- The on-off control of a pool robot: a thumb presses it, and it works a switch through a rubber boot.
- Datum: underside of the cover plate, z up. The plate is 2 mm thick here, with an opening 27.5 x 19.5 mm and 4.25 mm corners.
- The boot's top is on the centreline at z -4.9. It is also the return spring, and should be preloaded by about 0.2 mm.
- A hard plastic ring lies at z -6.9, solid from 4.5 to 9 mm each side of the centre. Two screw heads, 5.5 mm across, stand on it 11 mm out and reach z -4.5. Boot, ring and screws stand level, while the plate falls 3 degrees toward the tail; their heights are given at the button's middle.
- Travel 2 mm. A hard press must not end on the switch.
- Room below the plate: 52 mm wide, and 20 mm each way along the robot.
- Wet, sunny, sandy. Dropped in from below at assembly.
- Quantity: 30,000 a year.

Since the plate goes over the button, a flange can hold it without any clip. The flange is 30 x 22 mm and 1.2 mm thick; the body above it is 27 x 19 mm, leaving about 0.25 mm per side so grit doesn't jam it. The crown rises 2.8 mm above the plate, enough to stay proud after a 2 mm press.

One 3 mm stem in the middle ends at z -5.1. It presses the boot by 0.2 mm at rest, which keeps the flange up against the plate without rattle.

Two stops of 2.6 mm stand 6.3 mm either side. They end about 2 mm above the hard ring and land on it at full travel, so a heavy thumb loads the ring and not the switch. They pass inside the screw heads.

I mould it in coloured ABS, hollow under a 1.6 mm crown to keep the walls even. The grade must be UV-stabilised, since plain ABS fades and turns brittle in the sun. The mould parts under the flange, where the gate mark is hidden.

The part in CadQuery (millimetres):

```python
"""Button. z = 0 is the middle of the plate's thickness, 1 mm above the brief's datum, so take 1 mm off the brief's z.

PANEL_Z and DOME_Z are heights in the robot: of the plate's frame at the robot's middle, and of the boot's seat.
"""

import math
import cadquery as cq

DRAFT = 1
PANEL_Z = 159.5
PANEL_TILT = 3
DISH_Z = 1
BUTTON_Y, BUTTON_W, BUTTON_L, BUTTON_TRAVEL = -12, 27, 19, 2
DOME_Z = 149


def tan(angle):
    return math.tan(math.radians(angle))


def slab(w, l, r, z0, z1, draft=DRAFT):
    """A rib, pad or pocket: w by l with corners r at z0, widening by its draft toward z1."""
    sections = []
    for z, more in ((z0, 0), (z1, abs(z1 - z0) * tan(draft))):
        section = cq.Sketch().rect(w + 2 * more, l + 2 * more).vertices().fillet(r + more)
        sections.append(section.moved(cq.Location(cq.Vector(0, 0, z))))
    return cq.Workplane("XY").placeSketch(*sections).loft(ruled=True)


def under_cover(y, z):
    """Where the level z lies in the cover's frame, at y."""
    return (z - PANEL_Z + y * math.sin(math.radians(PANEL_TILT))) / math.cos(math.radians(PANEL_TILT))


top, flange = DISH_Z + 2.8, -DISH_Z - 1.2
stem_z = under_cover(BUTTON_Y, DOME_Z + 5)
stop_z = under_cover(BUTTON_Y, DOME_Z + 3.2) + BUTTON_TRAVEL + 0.05

rim = (
    cq.Workplane("XY", origin=(0, 0, flange))
    .rect(BUTTON_W + 3, BUTTON_L + 3)
    .extrude(-DISH_Z - flange)
    .edges("|Z")
    .fillet(5)
)

# stem, which the boot presses up by 0.2
stem = cq.Workplane("XY", origin=(0, 0, stem_z)).circle(3 / 2).extrude(top - 1 - stem_z, taper=-DRAFT)

# stops
stops = (
    cq.Workplane("XY", origin=(0, 0, stop_z))
    .pushPoints([(6.3, 0), (-6.3, 0)])
    .circle(2.6 / 2)
    .extrude(top - 1 - stop_z, taper=-DRAFT)
)

result = (
    slab(BUTTON_W - 0.1, BUTTON_L - 0.1, 4, top, -DISH_Z, 0.6)
    .faces(">Z")
    .edges()
    .fillet(1)
    .union(rim)
    .cut(slab(BUTTON_W - 3.4, BUTTON_L - 3.4, 2.5, top - 1.6, flange))
    .union(stem)
    .union(stops)
)
```
